This part carries a wafer chuck's head above a motor's hub and brings vacuum to it. Heights are from the hub's top; x points to the vacuum passage.
- Hub: 24 mm H7 bore, free 3 mm deep. On a 37 mm circle: pads 3 mm high and 9.4 mm wide over M3 threads at 0°, 120° and 240°; screw heads 7 mm wide and 4 mm high at 60°, 180° and 300°.
- Head: underside at 42 mm, 8 mm H8 bore, 2 mm vacuum hole at x 9.5. Two M3 screws at (1, ±8.5) reach 5 mm down. Seal: O-ring 3 x 1.
- Hose: 4 mm, rising through a 19 mm bore to an M5 elbow, 8 mm wide and 12 mm long, with a 3.2 mm stud. Both must be reachable.
- Room: 24 mm radius.
- Loads: 1.3 N, 0.09 N m, 60 kPa vacuum.
- Clean room, isopropanol.
- 300 a year.

Elbow and hose sit inside, so the column is a 26 mm post opened by windows. It is turned from stainless 303, which needs no plating; the windows are milled with 2.5 mm corners.

The 44 mm foot has 2 mm pockets for the pads, so it rides 1 mm above the hub. At 10 mm wide they also stop the pads turning. Open notches clear the hub's screw heads.

A funnel narrows from 19 to 8.5 mm and guides the hose in. The elbow enters by a 14 x 34 mm window opposite the port. A 10 mm window runs right across, and a low one under the port gives access to the barb.

Above the low window the wall stays 8 mm thick, enough for the M5 port and a 2 mm riser. The stud ends where the riser begins. The O-ring's gland is 0.75 mm deep and squeezes its cord by 25%.

Four posts of about 18 mm² remain at the low window. Torque puts 0.09 / (4 × 0.011) = 2 N on each.

The model, in FreeCAD:

```python
"""Column. z = 0 is the underside of its foot, 1 mm above the hub's top."""

from math import cos, radians, sin

import FreeCAD as App
import Part
from FreeCAD import Vector

PITCH = {2: 0.4, 2.5: 0.45, 3: 0.5, 4: 0.7, 5: 0.8}
CLEAR = {2.5: 2.9, 3: 3.4, 4: 4.5}
EDGE = 0.4
PLAY = 0.04
BORE_D = 19
SPIGOT_D = 24
SPIGOT_H = 2.5
FOOT_D, FOOT_T, FOOT_GAP, FOOT_CIRCLE = 44, 3.5, 1, 37
NOTCH_W = 10
PAD_T = 3
COLUMN_D, COLUMN_H, WINDOW_R = 26, 41, 2.5
CROSS_WINDOW, LOW_WINDOW, TALL_WINDOW = (10, 5.5, 34.5), (14, 5.5, 21), (14, 4, 38)  # width, sill, top
WINDOW_FLOOR = 2  # how near to the axis the low and the tall window are cut
HOSE_BORE, HOSE_DEPTH, PIN_D, PIN_H = 8.5, 12, 8, 4
PORT_Z, PORT_FACE_D, PORT_THREAD, PORT_DEPTH = 25, 8.5, 4.6, 6  # M5 pneumatic port
PORT_X = CROSS_WINDOW[0] / 2 + 0.3
PASSAGE_D = 2
RISER_X = 9.5
GLAND_D, GLAND_H = 5, 0.75  # for O-ring 3 x 1
NECK_SCREWS = [(1, -8.5), (1, 8.5)]  # off centre, so that the flange fits one way
X, Z = Vector(1, 0, 0), Vector(0, 0, 1)


def polar(r, angle):
    return r * cos(radians(angle)), r * sin(radians(angle))


def circle_of(d, count, start=0):
    return [polar(d / 2, start + 360 * i / count) for i in range(count)]


def at(points, z):
    return [Vector(x, y, z) for x, y in points]


FOOT_HOLES = circle_of(FOOT_CIRCLE, 3)
COLUMN_END = -FOOT_GAP - SPIGOT_H
COLUMN_SECTION = [
    (0, COLUMN_END, 0), (SPIGOT_D - PLAY, COLUMN_END, EDGE), (SPIGOT_D - PLAY, 0, 0), (FOOT_D, 0, EDGE),
    (FOOT_D, FOOT_T, EDGE), (COLUMN_D, FOOT_T, 0), (COLUMN_D, COLUMN_H, EDGE), (PIN_D - PLAY, COLUMN_H, 0),
    (PIN_D - PLAY, COLUMN_H + PIN_H, EDGE), (0, COLUMN_H + PIN_H, 0)]


def turned(section):
    corners = [Vector(d / 2, 0, z) for d, z, _ in section]
    points = []
    for i, (_, _, size) in enumerate(section):
        corner = corners[i]
        if size:
            for other in (corners[i - 1], corners[(i + 1) % len(corners)]):
                points.append(corner + (other - corner).normalize() * size)
        else:
            points.append(corner)
    half = Part.Face(Part.makePolygon(points + [points[0]]))
    return half.revolve(Vector(0, 0, 0), Z, 360)


def slot(depth, angle):
    """Slot in the foot, round towards the axis and open at the rim."""
    r, x = NOTCH_W / 2, FOOT_CIRCLE / 2
    a, b = Vector(x, r, 0), Vector(x, -r, 0)
    c, d = Vector(x + NOTCH_W, -r, 0), Vector(x + NOTCH_W, r, 0)
    outline = Part.Wire([
        Part.Arc(a, Vector(x - r, 0, 0), b).toShape(),
        Part.LineSegment(b, c).toShape(),
        Part.LineSegment(c, d).toShape(),
        Part.LineSegment(d, a).toShape()])
    return Part.Face(outline).extrude(Z * depth).rotated(Vector(0, 0, 0), Z, angle)


def window(size, x, depth):
    """Window with round corners, cut along x."""
    width, sill, top = size
    box = Part.makeBox(depth, width, top - sill, Vector(x, -width / 2, sill))
    return box.makeFillet(WINDOW_R, [e for e in box.Edges if e.BoundBox.XLength > depth / 2])


column = turned(COLUMN_SECTION)
cuts = []

# three pockets for the pads, three notches for the hub's screws
for start, depth in ((0, PAD_T - FOOT_GAP), (60, FOOT_T)):
    cuts += [slot(depth, start + 120 * i) for i in range(3)]
cuts += [Part.makeCylinder(CLEAR[3] / 2, FOOT_T, p) for p in at(FOOT_HOLES, 0)]

# one window right through; the low and the tall one open into it
cuts += [
    window(CROSS_WINDOW, -COLUMN_D / 2 - 1, COLUMN_D + 2).rotated(Vector(0, 0, 0), Z, 90),
    window(LOW_WINDOW, WINDOW_FLOOR, COLUMN_D / 2),
    window(TALL_WINDOW, -WINDOW_FLOOR - COLUMN_D / 2, COLUMN_D / 2)]

# a funnel leads the hose in from the rotor's bore
end = Vector(0, 0, COLUMN_END)
cuts += [
    Part.makeCylinder(HOSE_BORE / 2, HOSE_DEPTH, end),
    Part.makeCone(BORE_D / 2, 0, BORE_D / 2, end)]

port = Vector(PORT_X, 0, PORT_Z)
cuts += [
    Part.makeCylinder(PORT_FACE_D / 2, 1, port, -X),
    Part.makeCylinder(5 / 2, PORT_THREAD, port, X),
    Part.makeCylinder((5 - PITCH[5]) / 2, PORT_DEPTH, port, X)]

cuts += [
    Part.makeCylinder(PASSAGE_D / 2, COLUMN_H - PORT_Z, Vector(RISER_X, 0, PORT_Z)),
    Part.makeCylinder(GLAND_D / 2, GLAND_H, Vector(RISER_X, 0, COLUMN_H - GLAND_H))]

neck_z = CROSS_WINDOW[2] - 1
cuts += [Part.makeCylinder(3 / 2, COLUMN_H - neck_z, p) for p in at(NECK_SCREWS, neck_z)]

for tool in cuts:
    column = column.cut(tool)

result = column.removeSplitter()
Part.show(result)
```
